A small drone looks forward through this panel, which fills the front of its body and holds the camera. Distances in mm, y forward from the body's middle.

- Camera: base 8 x 8 x 2.6, back face at y 27.2, then a 6.6 barrel to y 31.3 and a 2.1 lens to y 32.3. A wall at y 27.1 backs it.
- The lens needs a clear view 50° to each side of its axis.
- Opening in the body: 24.2 x 16.2, corner radius 3.5.
- The frame has a slot at each side, from y 28.85 to 30.4, reaching x ±13.3 and z ±4.4. It must hold the panel without screws or glue.
- The front must follow the body: y 33.8 in the middle, 2.2 further back at x ±14.
- Make 100,000 a year.

With no screws allowed, the panel has to be trapped. An ear on each side, 1.3 mm thick and 7.8 mm high, drops into the frame's slot and reaches x 13.2, so the panel can go neither forward nor back once the covers close over it.

It is ABS, injection moulded and drawn along the lens axis, so the pocket and hood need no slides. The outline is 24 x 16 mm, which leaves 0.1 mm all round. The front follows the body's curve, with its field 0.2 mm below a 0.9 mm border.

The camera pushes into an 8.2 mm square pocket from behind until its barrel meets the front; the wall behind then keeps it there. The lens looks through a 2.4 mm hole into a stepped cone that opens to 7 mm. From the lens tip to the rim that is 3.5 mm out over 1.8 mm, about 63° to each side. A 9 mm bezel rings it.

CAD program (CadQuery, mm):

```python
"""Nose panel."""

import cadquery as cq

WALL = 1.0
DRAFT = 0.6
HALF_HEIGHT, CROWN_DROP, CREASE_X = 13.2, 1.1, 14
NOSE_Y, NOSE_BOW = 33.8, 2.2
SPINE = [(-31, 0.75), (-15, 0.17), (0, 0), (12, 0.15)]  # y, fall of the crown
BROW = [(10, 0.75), (5.5, 1.35), (2.3, 2.8)]  # behind the nose, fall of the crown
CHEEK = 4.4
GAP = 0.1
NOSE_INSIDE = 30.4
PANEL_W, PANEL_H, PANEL_R, PANEL_BORDER, PANEL_EAR, PANEL_EAR_Y = 24, 16, 3.4, 0.9, 1.2, 29
BEZEL_D, LENS_D = 9, 2.4
CAMERA_W = 8
CAMERA_Y = 27.2
CAMERA_L = 4.1


def turned(points):
    """A profile of (radius, distance before the nose) turned about the lens's axis."""
    return cq.Workplane("XY", origin=(0, NOSE_Y, 0)).polyline(points).close().revolve(360, (0, 0, 0), (0, 1, 0))


def skin_profile(x, height, nose):
    """The body's outline along its length, at one x."""
    crown = [(y, height - fall) for y, fall in SPINE] + [(nose - back * height / HALF_HEIGHT, height - fall * height / HALF_HEIGHT) for back, fall in BROW]
    upper = crown + [(nose - 0.45, height * 0.58), (nose - 0.1, height * 0.3)]
    points = [*upper, (nose, 0), *[(y, -z) for y, z in upper[::-1]]]
    return cq.Workplane("YZ", origin=(x, 0, 0)).spline(points).close().val()


def skin(inset=0):
    """The body's crowned outer shape between its creases, or that shape so much smaller all round."""
    crease = CREASE_X - 0.35 * inset
    height = lambda x: HALF_HEIGHT - inset - CROWN_DROP * (x / CREASE_X) ** 2
    nose = lambda x: NOSE_Y - inset - NOSE_BOW * (x / CREASE_X) ** 2
    profiles = [skin_profile(x, height(x), nose(x)) for x in (-crease, -crease / 2, 0, crease / 2, crease)]
    return cq.Workplane(obj=cq.Solid.makeLoft(profiles))


def rounded(width, height, radius):
    return cq.Sketch().rect(width, height).vertices().fillet(radius)


def panel_outline(grow, y):
    """The nose panel's outline, drawn out between two values of y."""
    outline = rounded(PANEL_W + 2 * grow, PANEL_H + 2 * grow, PANEL_R + grow)
    return cq.Workplane("XZ", origin=(0, y[1], 0)).placeSketch(outline).extrude(y[1] - y[0])


back = CAMERA_Y + CAMERA_L
part = skin().intersect(panel_outline(0, (NOSE_INSIDE - GAP, 40)))
part = part.cut(panel_outline(-WALL - 0.1, (29, 40)).intersect(skin(WALL + 0.25)))
# the field lies a little below its border
part = part.cut(panel_outline(-PANEL_BORDER, (29, 40)).cut(skin(0.2)))

# Ears behind the frame's cheeks, and the camera's pocket
ear = PANEL_W / 2
ears = (
    cq.Workplane("XY", origin=(ear - WALL - 0.1, PANEL_EAR_Y, 0))
    .box(PANEL_EAR + WALL + 0.1, NOSE_INSIDE - GAP - PANEL_EAR_Y, 2 * CHEEK - 1, centered=(False, False, True))
)
part = part.union(ears).union(ears.mirror("YZ"))
housing = (
    cq.Workplane("XZ", origin=(0, 32.7, 0))
    .placeSketch(rounded(CAMERA_W + 2 * WALL + 0.8, CAMERA_W + 2 * WALL + 0.8, WALL))
    .extrude(32.7 - CAMERA_Y - 1.4, taper=DRAFT)
)
pocket = (
    cq.Workplane("ZX", origin=(0, CAMERA_Y, 0))
    .rect(CAMERA_W + 0.2, CAMERA_W + 0.2)
    .extrude(CAMERA_L, taper=DRAFT)
)
part = part.union(housing).cut(pocket)

# The lens hood: a bezel round a stepped cone
steps = [(3.5, 0.4), (3.45, -0.2), (3, -0.25), (2.9, -0.6), (2.4, -0.65), (2.3, -1), (1.8, -1.05), (1.7, -1.4), (LENS_D / 2, -1.45), (LENS_D / 2, back - NOSE_Y)]
part = part.union(turned([(0, -1), (BEZEL_D / 2, -1), (BEZEL_D / 2, 0.05), (BEZEL_D / 2 - 0.3, 0.3), (0, 0.3)]))
part = part.cut(turned([(0, 0.4), *steps, (0, back - NOSE_Y)]))

result = part
```
